The outer shell of a microscope objective is what users hold when they screw it in with 0.3 N m, and it hides four cement-filled holes 27.4 mm from the datum. The datum is the front face of the brass barrel's 26.8 mm rim, on which the shell stops. From there the barrel measures 23.9 mm across up to 3.5 mm, has an M22 x 0.5 external thread from 4.7 to 9.5 mm, and continues as a 20.4 mm tube to 41.9 mm. A 16.4 mm lens mount projects from the tube, with its tip at 48.7 mm; it must stay untouched and ahead of the shell. Neighbours in the turret limit the diameter to 30 mm, and the mass budget leaves 25 g. The surface is wiped with 70% ethanol, and 10,000 are needed yearly.

At 5.6 cm³ this shell weighs 15 g in aluminium and would weigh 47 g in brass, so the 25 g budget settles on 6061-T6. It is anodised to stand handling and alcohol. I turn the outside from tube first, then cut bore and thread in soft jaws.

The grip band is 27 mm across and 9 mm long, so 0.3 N m takes 22 N at its rim. The body behind the lip is 24.6 mm. The thinnest wall around the thread is 1.2 mm, at its relief.

Only the end face stops on the rim: the mouth is 0.4 mm deeper than the barrel's 23.9 mm step, and the inner floor stays 0.4 mm clear of the tube's end. A 20.5 mm guide, 4 mm long, steadies the front on the tube. The lip's 17 mm bore leaves 0.3 mm around the lens mount, and the lip ends 2.3 mm behind the tip. Glue in the thread resists unscrewing.

The model, in OpenSCAD:

```openscad
// Sleeve.

$fn = 96;

eps = 0.01;

BREAK = 0.2;  // broken edges
RELIEF = 1.2;  // width of every thread relief
FINE_D = 22;  // M22 x 0.5, screws onto the barrel
FINE_PITCH = 0.5;
FINE_RECESS_D = 22.2;
MOUNT_L = 4.9;
RIM_T = 0.7;
REGISTER_L = 3.5;
SLEEVE_THREAD_L = 6;
BARREL_L = 47.5;
BARREL_CHAMFER = 0.5;
BAND_D = 27;
BAND_L = 9;
BAND_BEVEL = 25;
SLEEVE_D = 24.6;
SLEEVE_L = 46.4;
LIP_D = 19;
LIP_L = 2.2;
LIP_BORE = 17;
LIP_CHAMFER = 0.5;
MOUTH_D = 24.3;
GUIDE_D = 20.5;
GUIDE_L = 4;
END_GAP = 0.4;
SLEEVE_Z = MOUNT_L + RIM_T;
FINE_CORE = FINE_D - FINE_PITCH;
BEVEL_TOP = BAND_L + (BAND_D - SLEEVE_D) / 2 * tan(BAND_BEVEL);
CONE_TOP = SLEEVE_L - LIP_L;
CONE_FOOT = CONE_TOP - (SLEEVE_D - LIP_D) / 2;
MOUTH_L = REGISTER_L + END_GAP;
RECESS_TOP = MOUTH_L + SLEEVE_THREAD_L + RELIEF;
SLEEVE_FLOOR = BARREL_L + END_GAP - SLEEVE_Z;
GUIDE_Z = SLEEVE_FLOOR - GUIDE_L;

// Half section of a round piece, from [diameter, height] corners, closed along the axis.
module section(corners) {
    polygon(concat(
        [[0, corners[0][1]]],
        [for (c = corners) [c[0] / 2, c[1]]],
        [[0, corners[len(corners) - 1][1]]]
    ));
}

module sleeve() {
    rotate_extrude()
        difference() {
            // Grip band, body, cone and lip
            section([
                [BAND_D - 2 * BREAK, 0],
                [BAND_D, BREAK],
                [BAND_D, BAND_L],
                [SLEEVE_D, BEVEL_TOP],
                [SLEEVE_D, CONE_FOOT],
                [LIP_D, CONE_TOP],
                [LIP_D, SLEEVE_L - LIP_CHAMFER],
                [LIP_D - 2 * LIP_CHAMFER, SLEEVE_L]
            ]);
            section([
                // Mouth, thread and its relief
                [MOUTH_D + 2 * BREAK, -eps],
                [MOUTH_D + 2 * BREAK, 0],
                [MOUTH_D, BREAK],
                [MOUTH_D, MOUTH_L],
                [FINE_D, MOUTH_L],
                [FINE_D, RECESS_TOP - RELIEF],
                [FINE_RECESS_D, RECESS_TOP - RELIEF],
                [FINE_RECESS_D, RECESS_TOP],
                // Bore, the guide that steadies the front on the barrel, and the lip
                [FINE_CORE, RECESS_TOP],
                [FINE_CORE, GUIDE_Z - (FINE_CORE - GUIDE_D) / 2],
                [GUIDE_D, GUIDE_Z],
                [GUIDE_D, SLEEVE_FLOOR - BARREL_CHAMFER],
                [GUIDE_D - 2 * BARREL_CHAMFER, SLEEVE_FLOOR],
                [LIP_BORE, SLEEVE_FLOOR],
                [LIP_BORE, SLEEVE_L + eps]
            ]);
        }
}

sleeve();
```
